The elbow of a robot arm joins two reducers at right angles and houses the second one's motor. The datum is where their axes cross: z along the elbow axis, x along the forearm, -y up.

- Elbow reducer: output face at z = 85, 166 mm across, with eight M10 threads on a 110 circle and two 8 mm dowels on 130, which lie on the x axis, midway between threads. Cables enter on its axis through a 44 mm bush.
- Roll reducer: seats at x = 136, with a 124 mm body and eight M6 screws on a 140 circle. Its motor, within 110 mm across, reaches back to x = -20.
- Hands must reach the elbow screws and the motor's plug. Separate covers close these openings at z = -100 and x = -114. Each has four M4 screws: the first on a 202 circle, 45 degrees off x, the second at y = ±60, z = ±34.
- A breather with M12 thread and 40 mm collar, and an M4 leak-test port, go on top.
- Loads: 1,950 N m peak about the elbow, 700 N m of bending at the roll seat.
- It moves, so low mass counts. 120 a year.

Two crossing seats round a motor call for a hollow body, so it is sand-cast in A356 round one core. It is milled from five sides, the elbow reducer's first.

A 224 mm barrel lies on the elbow axis and a round nose on the forearm's. At the nose, 168 mm outside and 126 mm inside, 700 N m gives about 2 MPa. Stress is therefore not what sets the walls; about 9 to 11 mm round the barrel pours well and keeps the seats stiff.

The floor at the elbow reducer is thicker. After seat and spot faces, 19 mm remain under the washers. Eight M10 screws at 38 kN hold 8 × 38 × 0.15 × 0.055 = 2.5 kN m by friction, above the peak, and the dowels set the angle.

The far side opens to 176 mm, so a key reaches those screws as long as the roll reducer and its motor are out; once in, the motor hides two of them. The elbow screws therefore go in first. A 96 x 72 mm opening behind the motor gives access to its plug. A flat raised top carries breather and test port.

The part in CadQuery (millimetres):

```python
"""Elbow housing."""

import math
import cadquery as cq

PITCH = {3: 0.5, 4: 0.7, 5: 0.8, 6: 1, 8: 1.25, 10: 1.5, 12: 1.75}
CLEAR = {3: 3.4, 4: 4.5, 5: 5.5, 6: 6.6, 8: 9, 10: 11, 12: 13.5}  # ISO 273, medium
LEAD_IN = 0.8  # chamfers on milled seats
DOWEL_GRIP = 10
DOWEL_SLIP = 8.02
DRAFT = 1.5  # degrees, on sand castings
OUTPUT, OUT_PCD, OUT_SCREWS, OUT_SCREW, DOWEL_PCD = 166, 110, 8, 10, 130  # elbow reducer
ROLL_BODY, ROLL_PCD, ROLL_SCREWS, ROLL_SCREW = 124, 140, 8, 6  # roll reducer
ELBOW_BARREL, ELBOW_NEAR, ELBOW_FAR, ELBOW_NOSE, ELBOW_REAR = 224, 88, -100, (168, 136), -114
ELBOW_WALL, ELBOW_FLOOR, ELBOW_MOUTH = 9, 66, 176
ELBOW_HOOD = (-62, 66, 114, -38, 50)  # x from, to, height above the axis, z from, to
ELBOW_REAR_SCREWS = [(z, y) for y in (-60, 60) for z in (-34, 34)]
ELBOW_PLUG = (22, 1.5 - ELBOW_HOOD[2], 4)
ELBOW_TEST_PORT = (49, ELBOW_PLUG[1], -2)  # a screw shuts the port where the arm is tried for leaks
ELBOW_BUSH = 44  # outside diameter


def outline(face, points):
    """A closed wire on a workplane, within corners (x, y) or (x, y, corner radius)."""
    spots = [cq.Vector(p[0], p[1]) for p in points]
    turns = []
    for k, spot in enumerate(spots):
        if len(points[k]) == 2:
            turns.append([(spot.x, spot.y)])
            continue
        radius = points[k][2]
        back = (spots[k - 1] - spot).normalized()
        on = (spots[(k + 1) % len(spots)] - spot).normalized()
        half = back.getAngle(on) / 2
        leg = radius / math.tan(half)
        middle = spot + (back + on).normalized() * (radius / math.sin(half) - radius)
        turns.append([(v.x, v.y) for v in (spot + back * leg, middle, spot + on * leg)])
    wire = face.moveTo(*turns[0][0])
    for k, turn in enumerate(turns):
        if k:
            wire = wire.lineTo(*turn[0])
        if len(turn) == 3:
            wire = wire.threePointArc(turn[1], turn[2])
    return wire.close()


def bore(spots, diameter, depth):
    """Holes that start at `spots` on a workplane that looks out of the material."""
    return spots.circle(diameter / 2).extrude(-depth)


def seat_bore(face, diameter, depth):
    """A milled seat with its lead-in."""
    lead_in = cq.Solid.makeCone(
        diameter / 2 + LEAD_IN, diameter / 2, LEAD_IN, face.plane.origin, face.plane.zDir * -1
    )
    return bore(face, diameter, depth).union(cq.Workplane(obj=lead_in))


def tap(spots, size, grip):
    """Blind threads for screws that reach `grip` into them, with the tap's run-out and the tap drill below it."""
    thread = bore(spots, size, grip + 1.5 * PITCH[size])
    drill = bore(spots, round(size - PITCH[size] + 0.001, 1), grip + 3.5 * PITCH[size])
    return thread.union(drill)


def elbow_form():
    """The outside of the elbow housing."""
    (nose, end), (x0, x1, high, z0, z1) = ELBOW_NOSE, ELBOW_HOOD
    near, far, radius = ELBOW_NEAR, ELBOW_FAR, ELBOW_BARREL / 2
    lean = math.tan(math.radians(DRAFT))

    barrel = (
        cq.Workplane("XZ")
        .polyline([(0, far), (radius + far * lean, far), (radius, 0), (radius - near * lean, near), (0, near)])
        .close()
        .revolve(360, (0, 0, 0), (0, 1, 0))
    )

    snout = outline(
        cq.Workplane("XY"),
        [(40, 0), (40, nose / 2 + 7), (100, nose / 2 + 1, 80), (end, nose / 2), (end, 0)],
    ).revolve(360, (0, 0, 0), (1, 0, 0))
    snout = snout.intersect(
        cq.Workplane("XY", origin=(0, 0, far + 1)).box(300, 300, near - far - 2, centered=(False, True, False))
    )

    sections = []
    for down in (0, 62):
        out, side = 0.6 * down, 0.5 * down
        corners = [
            (x0 - out, 0, 60),
            (x0 - out + 4, z0 - side, 20),
            (x1 + out - 4, z0 - side, 20),
            (x1 + out, 0, 60),
            (x1 + out - 4, z1 + side, 20),
            (x0 - out + 4, z1 + side, 20),
        ]
        sections.append(outline(cq.Workplane("XZ", origin=(0, down - high - 2, 0)), corners).val())
    top = (
        cq.Workplane("YZ")
        .polyline([(-high - 1 - far * lean, far), (-20, far), (-20, near), (-high - 1 + near * lean, near), (-high - 1, 0)])
        .close()
        .extrude(200, both=True)
    )
    hood = cq.Workplane(obj=cq.Solid.makeLoft(sections, True)).intersect(top)

    inset = 48 * lean
    rear = (
        cq.Workplane("YZ", origin=(ELBOW_REAR, 0, 0))
        .polyline([(inset - 70, -48), (70 - inset, -48), (70, 0), (70 - inset, 48), (inset - 70, 48), (-70, 0)])
        .close()
        .extrude(-60 - ELBOW_REAR)
    )
    return barrel.union(snout).union(hood).union(rear)


def elbow_room(past=1):
    """The inside of the elbow housing; `past` is how far it runs out of the three openings."""
    end, (x0, x1, high, z0, z1) = ELBOW_NOSE[1], ELBOW_HOOD
    room, mouth = ELBOW_BARREL / 2 - ELBOW_WALL - 2, ELBOW_MOUTH / 2

    barrel = outline(
        cq.Workplane("XZ"),
        [
            (0, ELBOW_FAR - past),
            (mouth, ELBOW_FAR - past),
            (mouth, ELBOW_FAR + 17),
            (room, ELBOW_FAR + 26, 4),
            (room, ELBOW_FLOOR - 2, 5),
            (0, ELBOW_FLOOR - 2),
        ],
    ).revolve(360, (0, 0, 0), (0, 1, 0))

    throat = ROLL_BODY / 2 - 3
    snout = outline(
        cq.Workplane("XY"),
        [(40, 0), (40, 63), (end - 32, 63, 4), (end - 24, throat), (end + past, throat), (end + past, 0)],
    ).revolve(360, (0, 0, 0), (1, 0, 0))

    low = ELBOW_WALL + 3 - high
    hood = (
        cq.Workplane("XY", origin=(x0 + 10, low, z0 + ELBOW_WALL))
        .box(x1 - x0 - 20, -20 - low, z1 - z0 - 2 * ELBOW_WALL, centered=False)
        .edges("|Z")
        .fillet(5)
    )

    # The opening in the elbow housing's rear face.
    rear = (
        cq.Workplane("YZ", origin=(ELBOW_REAR - past, 0, 0))
        .rect(96, 72)
        .extrude(-60 - ELBOW_REAR + past)
        .edges("|X")
        .fillet(10)
    )
    return barrel.union(snout).union(hood).union(rear)


near_face = cq.Workplane("XY", origin=(0, 0, ELBOW_NEAR))
seat_face = cq.Workplane("XY", origin=(0, 0, ELBOW_NEAR - 3))
floor_face = cq.Workplane("YX", origin=(0, 0, ELBOW_FLOOR - 2))
far_face = cq.Workplane("YX", origin=(0, 0, ELBOW_FAR))
nose_face = cq.Workplane("YZ", origin=(ELBOW_NOSE[1], 0, 0))
rear_face = cq.Workplane("ZY", origin=(ELBOW_REAR, 0, 0))
hood_face = cq.Workplane("XZ", origin=(0, ELBOW_PLUG[1] - 4, 0))

output_dowels = seat_face.pushPoints([(DOWEL_PCD / 2, 0), (-DOWEL_PCD / 2, 0)])
output_screws = floor_face.polarArray(OUT_PCD / 2, 180 / OUT_SCREWS, 360, OUT_SCREWS)
roll_screws = nose_face.polarArray(ROLL_PCD / 2, 180 / ROLL_SCREWS, 360, ROLL_SCREWS)
lid_screws = far_face.polarArray(202 / 2, 45, 360, 4)
rear_screws = rear_face.pushPoints(ELBOW_REAR_SCREWS)
plug = hood_face.pushPoints([(ELBOW_PLUG[0], ELBOW_PLUG[2])])
test_port = hood_face.pushPoints([(ELBOW_TEST_PORT[0], ELBOW_TEST_PORT[2])])

housing = (
    elbow_form()
    .cut(elbow_room())
    .cut(seat_bore(near_face, OUTPUT, 3))
    .cut(bore(output_dowels, DOWEL_SLIP, DOWEL_GRIP + 2))
    .cut(bore(near_face, ELBOW_BUSH, ELBOW_NEAR - ELBOW_FLOOR + 4))
    .cut(bore(output_screws, CLEAR[OUT_SCREW], ELBOW_NEAR - ELBOW_FLOOR + 2))
    .cut(bore(output_screws, 2 * OUT_SCREW + 1, 2))  # spot faces for the washers
    .cut(seat_bore(nose_face, ROLL_BODY, 34))
    .cut(tap(roll_screws, ROLL_SCREW, 12))
    .cut(tap(lid_screws, 4, 10))
    .cut(tap(rear_screws, 4, 10))
    .cut(bore(plug, 41, 4))
    .cut(bore(plug, 12, 30))
    .cut(bore(test_port, 12, 4))
    .cut(bore(test_port, 4, 4 + 16))
)

result = housing
```
